- Job: cross member at the open end of an oyster raft's welded aluminium deck frame. It carries decking, one foot of a solar module's support, and a mooring eye.
- Datum: middle of its length, top face.
- It ends at side bands ±1195 away, and crosses inner bands at ±730 that can be notched for it. Float lids lie 100 below the top, from 740 to 1190 out on both sides.
- Mooring eye M20 at the middle, 75 below the top. Its 130 shank also passes a 20 pad on each face, a 3 washer and a 24 nut. Its ring's middle stands 35 outside the pad.
- Decking is screwed down at ±320, and on the far side at 800, 960 and 1120. The support's M6 bolts come at the same three distances on the near side, with no access from below.
- Four joists meet its inner face on the far side, at 50, 170, 240 and 680.
- Loads: 6 kN at the eye, 60 degrees off the raft's length; a 900 N worker.
- Salt spray. 5 a year.

The lids allow 100 of height, and the eye's shank leaves at most 63 of width. I take 100 x 50 x 4 box section in 6061-T6, sawn to 2390; it welds to the frame.

The snatch governs. Its 3 kN square to the beam, over 1460 between inner bands, gives 1095 N m sideways. Its 5.2 kN along the beam pulls 80 off the beam's axis, which adds 208. With the eye's 21 mm holes taken out of both webs, that is 85 MPa, ignoring the pads' help, against roughly 105 for this alloy after welding. The worker adds only 11.

Nobody can reach a nut over the floats, so the three support bolts get 9 mm holes for M6 rivet nuts. The deck's five get 5.2 mm pilots for 6.3 tapping screws.

Water will get in. Two 8 mm holes in the floor, at ±680, drain into the open well. Further out a float's lid would close such a hole, so the ends drain through both sides at ±1170, half a millimetre above the floor.

The part in build123d (millimetres):

```python
"""Notch beam. It lies along z with its near side at +z, and y points up; the origin is the middle of the section, 50 below the top face."""

from build123d import *

DECK_W = 2400
DECK_T = 30
BAND_T = 5
BEAM_W = 50
BEAM_H = 100
BEAM_T = 4
DRAIN_D, BEAM_DRAIN_Y, LIMBER_Y = 8, 680, 1170  # a beam drains through its floor into the well, and through its sides at both ends
BOX_BEAM_X = 765
SCREW_STEP, BAY_SCREW_Y, MID_SCREW_Y = 160, 960, 320  # deck screws, across a bay and across the well; on the grating's grid, so that a panel can shrink or grow 5.5 at each
END_EYE_Y, EYE_Z = 500, -105  # mooring eyes: two at the closed end, and one in the notch
DECK_NUT_D = 9
PILOT = 5.2
CLEAR_20 = 21
GRID_PITCH = 40


def box_section(w, h, wall, length):
    """A length of box section along z, about its middle."""
    with BuildPart() as tube:
        with BuildSketch():
            Rectangle(w, h)
            Rectangle(w - 2 * wall, h - 2 * wall, mode=Mode.SUBTRACT)
        extrude(amount=length / 2, both=True)
    return tube.part


def drilled(at, along, d, depth):
    """The room that a drill leaves, to be subtracted."""
    return Solid.make_cylinder(d / 2, depth, Plane(origin=at, z_dir=along))


BAY_SCREWS, WELL_SCREWS = [BAY_SCREW_Y + k * SCREW_STEP for k in (-1, 0, 1)], [-MID_SCREW_Y, MID_SCREW_Y]
BOX_BEAM_SCREW_X = round(BOX_BEAM_X / GRID_PITCH) * GRID_PITCH
EYE_HOLE = EYE_Z + DECK_T + BEAM_H / 2
FAR_SCREWS = [-y for y in BAY_SCREWS]
CROSSBEAMS = {"plain": (WELL_SCREWS, (), (), BOX_BEAM_SCREW_X - BOX_BEAM_X), "sleeper": (FAR_SCREWS, BAY_SCREWS, ()),  # pilot holes, rivet nuts, mooring eyes
              "end": (WELL_SCREWS, (), (-END_EYE_Y, END_EYE_Y)), "notch": (WELL_SCREWS + FAR_SCREWS, BAY_SCREWS, (0,))}
LIMBER_HOLE = BEAM_T + DRAIN_D / 2 + 0.5 - BEAM_H / 2


def crossbeam(pilots, nuts, eyes, aside=0):
    with BuildPart() as beam:
        add(box_section(BEAM_W, BEAM_H, BEAM_T, DECK_W - 2 * BAND_T))
        add([drilled((aside, BEAM_H / 2, z), (0, -1, 0), DECK_NUT_D if z in nuts else PILOT, BEAM_T) for z in (*pilots, *nuts)], mode=Mode.SUBTRACT)
        for z in eyes:
            add(drilled((BEAM_W / 2, EYE_HOLE, z), (-1, 0, 0), CLEAR_20, BEAM_W), mode=Mode.SUBTRACT)
        for s in (-1, 1):
            add(drilled((0, -BEAM_H / 2, s * BEAM_DRAIN_Y), (0, 1, 0), DRAIN_D, BEAM_T), mode=Mode.SUBTRACT)
            add(drilled((BEAM_W / 2, LIMBER_HOLE, s * LIMBER_Y), (-1, 0, 0), DRAIN_D, BEAM_W), mode=Mode.SUBTRACT)
    return beam.part


result = crossbeam(*CROSSBEAMS['notch'])
```
